- Joins a drive link to the blade beam of a guillotine shear; the link pulls the beam down.
- Datum: the inner face of the beam's end plate, measured outward along the pin.
- Seats in the beam: 40 mm bores from 0 to 25.4 mm and from 60.4 to 98.4 mm.
- Between them the link's greased bronze bush, bore 40 mm, runs from 27.4 to 58.4 mm. A groove takes 4 mm of its width.
- An M10 set screw comes from behind at 12.7 mm. It must stop the pin from turning and from sliding.
- The machine's side frame stands at 101.4 mm, so the pin goes in and out from the inner side only, also after years of service.
- Load 26 kN; the link swings 7° each way, 30 times a minute.
- Yearly need: 300.

Wear in the bush sets the diameter, not strength. On 40 mm and the bush's net 27 mm, 26 kN gives 26,000 / (40 x 27) = 24 MPa, which suits greased bronze at a slow swing. In double shear the pin sees only 26,000 / (2 x 1,100) = 12 MPa.

The pin is turned from 42CrMo4, induction hardened and ground, so that the bronze wears first. It is ground to 39.94 mm, which leaves 0.06 mm for grease. At 97.4 mm long it ends 1 mm inside the outer seat.

A flat 2 mm deep and 12 mm wide takes the set screw. The flat stops rotation, and its side walls hold the pin lengthwise.

Nobody can drive the pin out from the frame side, so its inner end is tapped M16, 24 mm deep, for a puller. The 14 mm core hole runs right through. Chamfers of 1.5 mm lead the pin through three bores in a row.

CAD program (OpenSCAD, mm):

```openscad
// Wrist pin.

$fn = 96;

WRIST_D = 40;
WRIST_PLAY = 0.06;
WRIST_FLAT = 18;  // for the pin's set screw
WRIST_FLAT_W = 12;
CHEEK_T = 25.4;
BLOCK_W = 73.025;
eps = 0.01;

// A turned piece standing on z = 0, with both ends chamfered.
module chamfered_rod(d, h, size) {
    r = d / 2;
    rotate_extrude()
        polygon([
            [0, 0], [r - size, 0], [r, size],
            [r, h - size], [r - size, h], [0, h]
        ]);
}

difference() {
    chamfered_rod(WRIST_D - WRIST_PLAY, CHEEK_T + BLOCK_W - 1, 1.5);

    translate([WRIST_FLAT, -WRIST_D / 2, (CHEEK_T - WRIST_FLAT_W) / 2])
        cube([WRIST_D - WRIST_FLAT, WRIST_D, WRIST_FLAT_W]);

    // M16 for a puller
    translate([0, 0, -eps])
        cylinder(d = 16, h = 24 + eps);

    translate([0, 0, -1])
        cylinder(d = 14, h = CHEEK_T + BLOCK_W + 1);
}
```
